This cover closes the gear end of a waterproof servo, carries it in its mount and holds the upper ends of its shafts; 20,000 are needed a year. Measured from the centre of its joint with the 40.5 × 20.5 mm case, four M2 screws at ±17.5, ±7.5 mm reach 5.8 mm up, a gear carrier fills a 38.1 × 18.1 mm recess to 1.3 mm, and four 4.5 mm grommets at 49.5 × 10 mm sit on a mounting face at 2.5 mm. At x = 10.25 it takes a 17.55 mm gear up to 7.55 mm, a 12 × 3 mm bearing from 10.7 mm under 325 N, and a 6 × 0.8 mm O-ring on a 6 mm shaft whose spline starts at 15.4 mm. A 15.3 mm wheel at x = −0.75 reaches 10.35 mm; at x = −10.2 a 15.93 mm wheel reaches 7.45 mm and its 5.16 mm pinion 10.45 mm. Both places need seats for 4 mm bushes from 10.7 to 12.7 mm. A 2 mm pin on the gear, at 6.2 mm radius and reaching 9.55 mm, must stop at ±100° from +x.

Shafts that share this cover need their seats in line, so every seat opens downward and is milled in one set-up from 6061 bar. The same set-up cuts the ears' mounting face, which also looks down. The second set-up cuts the rest of the outside, and black anodising follows.

The gear room is 17.85 mm wide, which leaves 1.3 mm side walls. The shoulder is at 12.5 mm, and the bush seats end at 12.7 mm, so they would break through. A raised pad to 13.7 mm gives them a 1 mm roof. Stepped rings carry on to 15.4 mm and leave 0.7 mm over the O-ring's groove.

The bearing seat is 11.99 mm, a light press; 325 N over 12 × 3 mm is only 9 MPa. A curved track, 3.2 mm wide, stops the pin at both ends. The M2 holes are blind, so no water enters by them. The ears are 2.5 mm thick, with their grommet holes open to the ends.

The part in FreeCAD (millimetres):

```python
"""Top cover."""

import math

import FreeCAD as App
import Part
from FreeCAD import Vector

LENGTH, WIDTH, CORNER = 40.5, 20.5, 0.8
COVER_H = 12.5
SCREW_X, SCREW_Y = 17.5, 7.5
SCREWS = [(i * SCREW_X, j * SCREW_Y) for i in (1, -1) for j in (1, -1)]
NEST_WALL = 1.2
NEST_R = WIDTH / 2 - SCREW_Y - NEST_WALL
LEAD_IN, EDGE_BREAK = 0.3, 0.2
SHIFT = 0.45
TIP_CLEAR = 0.15
# gears: module, teeth, shift
MOTOR_PINION, WHEEL_1 = (0.3, 9, SHIFT), (0.3, 51, -SHIFT)
PINION_1, WHEEL_2 = (0.3, 11, SHIFT), (0.3, 52, -SHIFT)
PINION_3, WHEEL_4 = (0.5, 10, SHIFT), (0.5, 34, -SHIFT)


def centres(pinion, wheel):
    return pinion[0] * (pinion[1] + wheel[1]) / 2


def tip_d(gear):
    module, teeth, shift = gear
    return module * (teeth + 2 + 2 * shift)


OUTPUT_X = 10.25
CENTRE_X = OUTPUT_X - centres(PINION_3, WHEEL_4)
OUTER_X = CENTRE_X - centres(PINION_1, WHEEL_2)
MOTOR_X = CENTRE_X - centres(MOTOR_PINION, WHEEL_1)
EAR_SPAN, EAR_Z, EAR_T, EAR_R = 54.4, 2.5, 2.5, 1.5
MOUNT_X, MOUNT_Y, MOUNT_D, MOUNT_GAP = 49.5, 10, 4.5, 2.6
PAD_H, NOSE_D, PAD_CHAMFER_END = 1.2, 14.6, 4  # the chamfer of the pad stops short of the rings
RINGS = [(17.8, 14.2), (15, 14.8), (9.3, 15.4)]  # diameter, height
SHOULDER_CHAMFER = 0.4
NEST_H, ROOM_H, CEILING = 1.5, 7.8, 10.7  # nest of the gear carrier, gear room, and the ceiling over the 15.3 mm wheel
ROOM_D = tip_d(WHEEL_4) + 2 * TIP_CLEAR
UPPER_ROOMS = [(CENTRE_X, 15.7), (OUTER_X, 6.4), (OUTPUT_X, 12.4)]  # place, diameter
SEAL_D, SEAL_H, SHAFT_HOLE, RING_ROOM_D, RING_ROOM_H = 7.3, 1, 6.2, 9, 0.15  # the ring room frees the bearing's inner ring
THREAD_H, TAP_DRILL_H = 5.2, 6.6  # M2 in the corners
STOP_R = 6.2
STOP_D = 2
STOP_ANGLE = 100
TRACK_W = 3.2
TRACK_R = STOP_R - 0.1  # the ends of the track push the pin a little inward, away from the teeth
TRACK_ANGLE = STOP_ANGLE - math.degrees(math.acos((STOP_R**2 + TRACK_R**2 - (TRACK_W - STOP_D) ** 2 / 4) / (2 * STOP_R * TRACK_R)))
BEARING_OUTSIDE, BEARING_WIDTH = 12, 3
RING_PRESS = 0.01
UPPER_SEAT = BEARING_OUTSIDE - RING_PRESS
BUSH_D = 4
BUSH_SEAT_H = 2
COVER_SEATS = [(OUTPUT_X, UPPER_SEAT, BEARING_WIDTH, EDGE_BREAK), *[(x, BUSH_D, BUSH_SEAT_H, LEAD_IN) for x in (CENTRE_X, OUTER_X)]]  # place, diameter, depth, lead-in


def line(a, b):
    return Part.LineSegment(a, b).toShape()


def arc(a, b, c):
    return Part.Arc(a, b, c).toShape()


def rounded_rectangle(length, width, radius, z=0.0):
    x, y = length / 2 - radius, width / 2 - radius
    corners = [(x, y, 0), (-x, y, 90), (-x, -y, 180), (x, -y, 270)]
    arcs = [Part.makeCircle(radius, Vector(cx, cy, z), Vector(0, 0, 1), a, a + 90) for cx, cy, a in corners]
    edges = []
    for i, corner in enumerate(arcs):
        following = arcs[(i + 1) % 4]
        edges += [corner, line(corner.Vertexes[-1].Point, following.Vertexes[0].Point)]
    return Part.Face(Part.Wire(edges))


def case_outline(inset=0.0):
    """The plan of the case, or of a recess inside it whose corners are centred on the screws."""
    return rounded_rectangle(LENGTH - 2 * inset, WIDTH - 2 * inset, NEST_R + NEST_WALL - inset if inset else CORNER)


def pad_edge(short=0.0):
    """The ends of the flanks of the raised pad, clockwise, less the length short at the rings."""
    big, small = RINGS[0][0] / 2, NOSE_D / 2
    sine = (big - small) / (2 * OUTPUT_X)
    cosine = math.sqrt(1 - sine**2)
    ring_x, ring_y = OUTPUT_X - big * sine - short * cosine, big * cosine - short * sine
    nose_x, nose_y = -OUTPUT_X - small * sine, small * cosine
    return [(ring_x, -ring_y), (nose_x, -nose_y), (nose_x, nose_y), (ring_x, ring_y)]


def pad_outline(z=0.0):
    a, b, c, d = (Vector(x, y, z) for x, y in pad_edge())
    return Part.Face(Part.Wire([
        line(a, b),
        arc(b, Vector(-OUTPUT_X - NOSE_D / 2, 0, z), c),
        line(c, d),
        arc(d, Vector(OUTPUT_X + RINGS[0][0] / 2, 0, z), a),
    ]))


def gear_room():
    r = ROOM_D / 2
    a, b = Vector(OUTPUT_X, -r, 0), Vector(OUTPUT_X, r, 0)
    c, d = Vector(MOTOR_X, r, 0), Vector(MOTOR_X, -r, 0)
    return Part.Face(Part.Wire([
        arc(a, Vector(OUTPUT_X + r, 0, 0), b),
        line(b, c),
        arc(c, Vector(MOTOR_X - r, 0, 0), d),
        line(d, a),
    ]))


def stop_track():
    angle = math.radians(TRACK_ANGLE)
    inner, outer = TRACK_R - TRACK_W / 2, TRACK_R + TRACK_W / 2

    def at(radius, side, beyond=0.0):
        x = radius * math.cos(angle) - beyond * math.sin(angle)
        y = radius * math.sin(angle) + beyond * math.cos(angle)
        return Vector(OUTPUT_X + x, side * y, 0)

    return Part.Face(Part.Wire([
        arc(at(outer, -1), Vector(OUTPUT_X + outer, 0, 0), at(outer, 1)),
        arc(at(outer, 1), at(TRACK_R, 1, TRACK_W / 2), at(inner, 1)),
        arc(at(inner, 1), Vector(OUTPUT_X + inner, 0, 0), at(inner, -1)),
        arc(at(inner, -1), at(TRACK_R, -1, TRACK_W / 2), at(outer, -1)),
    ]))


def chamfer_top(shape, size):
    top = max(e.CenterOfMass.z for e in shape.Edges)
    return shape.makeChamfer(size, [e for e in shape.Edges if e.CenterOfMass.z > top - 0.01])


def cylinder(diameter, height, x, y, z):
    return Part.makeCylinder(diameter / 2, height, Vector(x, y, z))


cover = chamfer_top(case_outline().extrude(Vector(0, 0, COVER_H)), SHOULDER_CHAMFER)

# mounting ears, each with two holes that are open to its end
ears = rounded_rectangle(EAR_SPAN, WIDTH, EAR_R, EAR_Z).extrude(Vector(0, 0, EAR_T))
gap_l = EAR_SPAN - MOUNT_X
for i in (1, -1):
    for j in (1, -1):
        y = j * MOUNT_Y / 2
        ears = ears.cut(cylinder(MOUNT_D, EAR_T, i * MOUNT_X / 2, y, EAR_Z))
        corner = Vector(i * EAR_SPAN / 2 - gap_l / 2, y - MOUNT_GAP / 2, EAR_Z)
        ears = ears.cut(Part.makeBox(gap_l, MOUNT_GAP, EAR_T, corner))
cover = cover.fuse(ears).removeSplitter()

# pad, and stepped rings round the output
pad = pad_outline(COVER_H).extrude(Vector(0, 0, PAD_H))
chamfer_end = Vector(pad_edge(PAD_CHAMFER_END)[0][0], -WIDTH / 2, COVER_H - 1)
pad_end = pad.common(Part.makeBox(LENGTH, WIDTH, PAD_H + 2, chamfer_end))
cover = cover.fuse(chamfer_top(pad, EDGE_BREAK)).removeSplitter()
cover = cover.fuse(pad_end).removeSplitter()
for diameter, height in RINGS:
    ring = cylinder(diameter, height - COVER_H, OUTPUT_X, 0, COVER_H)
    cover = cover.fuse(chamfer_top(ring, EDGE_BREAK)).removeSplitter()

# nest for the gear carrier, gear room and stop track
cuts = [
    case_outline(NEST_WALL).extrude(Vector(0, 0, NEST_H)),
    gear_room().extrude(Vector(0, 0, ROOM_H)),
    stop_track().extrude(Vector(0, 0, CEILING)),
]
for x, diameter in UPPER_ROOMS:
    cuts.append(cylinder(diameter, CEILING, x, 0, 0))

# seats of the upper bearing, the shaft ring and the pin bushes
for x, diameter, depth, lead_in in COVER_SEATS:
    cuts.append(cylinder(diameter, depth, x, 0, CEILING))
    cuts.append(Part.makeCone(diameter / 2 + lead_in, diameter / 2, lead_in, Vector(x, 0, CEILING)))
seat_top = CEILING + BEARING_WIDTH
cuts.append(cylinder(RING_ROOM_D, RING_ROOM_H, OUTPUT_X, 0, seat_top))
cuts.append(cylinder(SEAL_D, SEAL_H, OUTPUT_X, 0, seat_top))
cuts.append(cylinder(SHAFT_HOLE, COVER_H, OUTPUT_X, 0, seat_top))

# M2 threads of the case screws
for x, y in SCREWS:
    cuts.append(Part.makeCylinder(1, THREAD_H, Vector(x, y, NEST_H)))
    cuts.append(Part.makeCylinder(0.8, TAP_DRILL_H, Vector(x, y, NEST_H)))

for tool in cuts:
    cover = cover.cut(tool)

result = cover.removeSplitter()
Part.show(result)
```
